Between a linear guide block and the fixed plate above it, this piece fills a height of 28 mm and lines the block up; a machine has two, and both must be equally high, which makes 600 a year. Taking the middle of the block's top face as datum, the block is 44 mm wide with a ground datum side at x 22 and four M5 threads, only 6 mm deep, on 32 x 50 mm; the plate is held by four M8 screws from above on 32 x 85 mm, reaching 17 mm down, and needs a flat face with nothing standing proud. The slide below hangs from the block with about 150 N and tips it lengthwise with about 60 N m.

Tipping loads the screws at one end of the block: 60 N m over 50 mm is 1,200 N, or 600 N for each M5, plus under 40 N of weight. Aluminium 6061-T6 is ample for that, so I mill the spacer from flat bar and anodise it.

The body is 48 x 100 x 28 mm. Its length takes the M8 threads 42.5 mm from the middle, beyond the block screws, so the two patterns do not meet. All holes go right through.

The M5 heads must lie below the top face, and the block's threads are shallow. Counterbores 8.4 mm deep settle both: an M5 x 25 screw passes 19.6 mm of spacer and enters the block by 5.4 mm, short of the bottom at 6.

A lip 2 mm thick hangs 3 mm down at x 22. Pressed against the block's ground side while the screws are tightened, it sets the spacer's direction.

CAD program (FreeCAD, mm):

```python
"""Spacer."""

import FreeCAD as App
import Part
from FreeCAD import Vector

CLEAR = {5: 5.5, 6: 6.6, 8: 9}  # clearance holes
CBORE = {5: 10, 8: 14}
BLOCK_W = 44
BLOCK_HOLES = (32, 50)
TOP_HOLES = (32, 85)
SPACER_W, SPACER_L, SPACER_H, SPACER_CBORE_DEPTH = 48, 100, 28, 8.4
SPACER_LIP = 3  # bears on the block's datum side


def row(count, pitch):
    """Evenly spaced places, centred on zero."""
    return [(i - (count - 1) / 2) * pitch for i in range(count)]


def four(across, along, x=0, y=0):
    """The corners of a rectangle about (x, y)."""
    return [(x + dx, y + dy) for dx in row(2, across) for dy in row(2, along)]


spacer = Part.makeBox(SPACER_W, SPACER_L, SPACER_H, Vector(-SPACER_W / 2, -SPACER_L / 2, 0))
lip = Part.makeBox((SPACER_W - BLOCK_W) / 2, SPACER_L, SPACER_LIP,
                   Vector(BLOCK_W / 2, -SPACER_L / 2, -SPACER_LIP))
spacer = spacer.fuse(lip).removeSplitter()

holes = []
for x, y in four(*BLOCK_HOLES):  # square block 20
    holes.append(Part.makeCylinder(CLEAR[5] / 2, SPACER_H, Vector(x, y, 0)))
    holes.append(Part.makeCylinder(CBORE[5] / 2, SPACER_CBORE_DEPTH,
                                   Vector(x, y, SPACER_H - SPACER_CBORE_DEPTH)))
for x, y in four(*TOP_HOLES):
    holes.append(Part.makeCylinder(8 / 2, SPACER_H, Vector(x, y, 0)))

for hole in holes:
    spacer = spacer.cut(hole)

result = spacer.removeSplitter()
Part.show(result)
```
